A robot's left elbow link needs a cover for its outer side, 20 a year, that people may touch while the arm moves. From the elbow axis, with x along the forearm, y outward along the axis and z up, the upper arm's round end (radius 37.5, from y = -9.1 outward) turns against the link, and the forearm's cover, of radius 43 about the line y = 0, z = -55, turns from x = 78.5 on. The inner cover meets this one at y = -10 with a lip 2 mm high, set 1.4 mm in from the skin, along the lower edge from x = 15 to 75 and the upper from 48 to 75; the frame offers one M3 thread, at (71, 35, -55), facing outward.

One screw has to hold a cover that two moving parts pass within a millimetre, so the seam must do the rest. I sinter it in PA12, 2.5 mm thick, and paint it.

The skin grows from a narrow tip under the elbow to a circle of radius 43 at x = 77.5, so it carries on the forearm's line with a gap of 1 mm. A cylinder of radius 38.3 about the elbow axis is cut out of it, which leaves 0.8 mm round the upper arm at every angle.

Beside the seam a web, 2.35 mm thick, rises from the skin to that cylinder and closes the inner cover's hollow. Left whole, it would run out into two points of 12°, at x = 38, z = -5 and at x = -26, z = -28. Over their last 4 mm they would be less than 1 mm wide, which is too weak, and sharp where people touch a moving arm. So both are cut back by 4 mm, to ends 1.2 mm wide, rounded to a radius of 0.65 mm. The pieces cut away would only cover the rim of the inner cover's 2.5 mm wall, so its hollow stays closed.

Along the seam a rebate leaves 1.2 mm of skin outside the other half's lip, with 0.2 mm of play. The lip keeps both edges in line. Near the forearm end a post, 9.6 mm across, stands on the frame's thread. Its screw bears on a 2.5 mm floor, with the head sunk below the skin.

CAD program (FreeCAD, mm):

```python
"""Left elbow outer shell."""

import math

import FreeCAD as App
import Part
from FreeCAD import Vector

Y = Vector(0, 1, 0)
Z = Vector(0, 0, 1)


def polar(radius, angle, x=0.0, z=0.0):
    return Vector(x + radius * math.cos(math.radians(angle)), ELBOW_SEAM, z + radius * math.sin(math.radians(angle)))


WALL = 2.5  # printed covers
SEAM = 0.15  # each side of a split between covers
LIP_SET, LIP_H, LIP_PLAY = 1.4, 2, 0.2  # the lip of a half shell: how far it is set in from the skin, and laps into the other half
POST_FLOOR = 2.5  # under the head of a cover screw
CLEAR = {2.5: 2.9, 3: 3.4, 4: 4.5, 5: 5.5, 6: 6.6, 8: 9}
ELBOW_DROP = 55
ELBOW_R = 37.5
ELBOW_SEAM = -10
WEB_END_R, WEB_ENDS = 0.65, [(37.76, -9.42, 85), (-22.89, -31.48, 135)]  # the web's two round ends: x, z and the way each points
RING_TAB = 35
ELBOW_SKIN = [(-17, -18, 2, -72, -62, 2), (-10, -31, 17, -82, -55, 2), (5, -39, 30, -90, -44, 2.1), (25, -42, 39, -95, -29, 2.1),
              (48, -43, 42, -98, -17, 2), (64, -43, 43, -98, -12.5, 2), (77.5, -43, 43, -98, -12, 2)]
ELBOW_POST = Vector(71, RING_TAB, -ELBOW_DROP)


def skin_section(station, a0, a1, b0, b1, fullness, widest):
    """A closed, rounded section, in 32 even steps."""
    half, points = (b1 - b0) / 2, []
    for quarter in range(4):
        turns = [(quarter + k / 100) * math.pi / 2 for k in range(101)]
        bulge = [[math.copysign(abs(round(v, 12)) ** (2 / fullness), v) for v in (math.cos(t), math.sin(t))] for t in turns]
        fine = [Vector(station, widest + u * (a1 - widest if u > 0 else widest - a0), b0 + half + v * half) for u, v in bulge]
        run = [0.0]
        for p, q in zip(fine, fine[1:]):
            run.append(run[-1] + (q - p).Length)
        for k in range(8):
            length = run[-1] * k / 8
            i = max(j for j in range(100) if run[j] <= length)
            points.append(fine[i] + (fine[i + 1] - fine[i]) * ((length - run[i]) / (run[i + 1] - run[i])))
    curve = Part.BSplineCurve()
    curve.interpolate(Points=points[19:] + points[:19], PeriodicFlag=True, Parameters=[float(k) for k in range(33)])
    return Part.Wire([curve.toShape()])


def evened(rows, count):
    """Rows at even steps, on curves through the given ones that never overshoot them."""
    steps = [math.hypot(b[0] - a[0], max(abs(v - u) for u, v in zip(a[1:5], b[1:5]))) for a, b in zip(rows, rows[1:])]
    rates = [[(v - u) / h for u, v in zip(a, b)] for a, b, h in zip(rows, rows[1:], steps)]
    slopes = [rates[0], *([2 * p * q / (p + q) if p * q > 0 else 0 for p, q in zip(a, b)] for a, b in zip(rates, rates[1:])), rates[-1]]
    for i in range(count):
        s, k = i * sum(steps) / (count - 1), 0
        while k < len(steps) - 1 and s > steps[k]:
            s, k = s - steps[k], k + 1
        t, h = s / steps[k], steps[k]
        yield [(1 + 2 * t) * (1 - t) ** 2 * a + t * (1 - t) ** 2 * h * p + t * t * (3 - 2 * t) * b + t * t * (t - 1) * h * q
               for a, b, p, q in zip(rows[k], rows[k + 1], slopes[k], slopes[k + 1])]


def skin(rows, wall=0.0, ends=(0, 0)):
    """A smooth solid through rows along x. With wall: the room inside, its ends moved by ends."""
    rows = list(evened([(*r, (r[1] + r[2]) / 2) for r in rows], 2 * len(rows)))
    if wall:
        near = [(rows[max(k - 1, 0)], rows[min(k + 1, len(rows) - 1)]) for k in range(len(rows))]
        rows = [[r[0], *(r[i] + (wall if i % 2 else -wall) * min(math.hypot(1, (b[i] - a[i]) / (b[0] - a[0])), 1.6) for i in range(1, 5)), *r[5:]]
                for r, (a, b) in zip(rows, near)]
        for k in range(4):
            rows[k][0] += ends[0] * (1 - k / 4)
            rows[-1 - k][0] += ends[1] * (1 - k / 4)
    return Part.makeLoft([skin_section(*r) for r in rows], True, False, False, 8)


def teardrop():
    """The outline round the elbow's drum and the smaller circle below it."""
    x, z, radius = 20, -ELBOW_DROP, 22
    way = math.degrees(math.atan2(z, x))
    lean = math.degrees(math.acos((ELBOW_R - radius) / math.hypot(x, z)))
    a, b = polar(ELBOW_R, way + lean), polar(ELBOW_R, way - lean)
    c, d = polar(radius, way - lean, x, z), polar(radius, way + lean, x, z)
    return Part.Face(Part.Wire([
        Part.Arc(a, polar(ELBOW_R, way + 180), b).toShape(),
        Part.LineSegment(b, c).toShape(),
        Part.Arc(c, polar(radius, way, x, z), d).toShape(),
        Part.LineSegment(d, a).toShape(),
    ]))


def web_end(x, z, way):
    """What lies beyond a round end of the web."""
    r, y = WEB_END_R, ELBOW_SEAM
    arc = Part.Arc(Vector(0, y, r), Vector(r, y, 0), Vector(0, y, -r)).toShape()
    lines = Part.makePolygon([Vector(0, y, -r), Vector(0, y, -2), Vector(6, y, -2), Vector(6, y, 2), Vector(0, y, 2), Vector(0, y, r)])
    beyond = Part.Face(Part.Wire([arc, *lines.Edges])).extrude(Y * -ELBOW_SEAM)
    beyond.rotate(Vector(0, 0, 0), Y, -way)
    beyond.translate(Vector(x, 0, z))
    return beyond


def elbow_shell():
    room = skin(ELBOW_SKIN, WALL, (3, 1)).cut(Part.makeCylinder(4.8, 70, ELBOW_POST, Y))
    web = teardrop().extrude(Y * WALL)
    part = skin(ELBOW_SKIN).fuse(web).cut(room)
    part = part.cut(Part.makeCylinder(ELBOW_R + 0.8, 60 - ELBOW_SEAM + 0.1, Vector(0, ELBOW_SEAM - 0.1, 0), Y))
    for x, z, way in WEB_ENDS:  # takes off the web's thin, sharp points
        part = part.cut(web_end(x, z, way))
    part = part.cut(Part.makeCylinder(6.5 / 2, 70, ELBOW_POST + Y * POST_FLOOR, Y))
    return part.cut(Part.makeCylinder(CLEAR[3] / 2, 70, ELBOW_POST - Y, Y))


def lapped_half(whole, flanks):
    """The half shell above the seam. Along each flank (start, end, inward) it has a rebate for the other half's lip."""
    part = whole.cut(Part.makeBox(200, 100, 200, Vector(-100, ELBOW_SEAM + SEAM - 100, -150)))
    for start, end, inward in flanks:
        a = Vector(start - LIP_PLAY, ELBOW_SEAM, -ELBOW_DROP)
        b = Vector(end + LIP_PLAY, ELBOW_SEAM, -ELBOW_DROP)
        rim = Part.Face(Part.makePolygon([a, b, b - inward * 60, a - inward * 60, a])).common(whole).Faces[0]
        lap = rim.translated(inward * (LIP_SET - LIP_PLAY))
        part = part.cut(lap.extrude(Y * (LIP_H + 2 * SEAM)))
    return part


flanks = [(15, 75, Z), (48, 75, -Z)]

result = lapped_half(elbow_shell(), flanks)
Part.show(result)
```
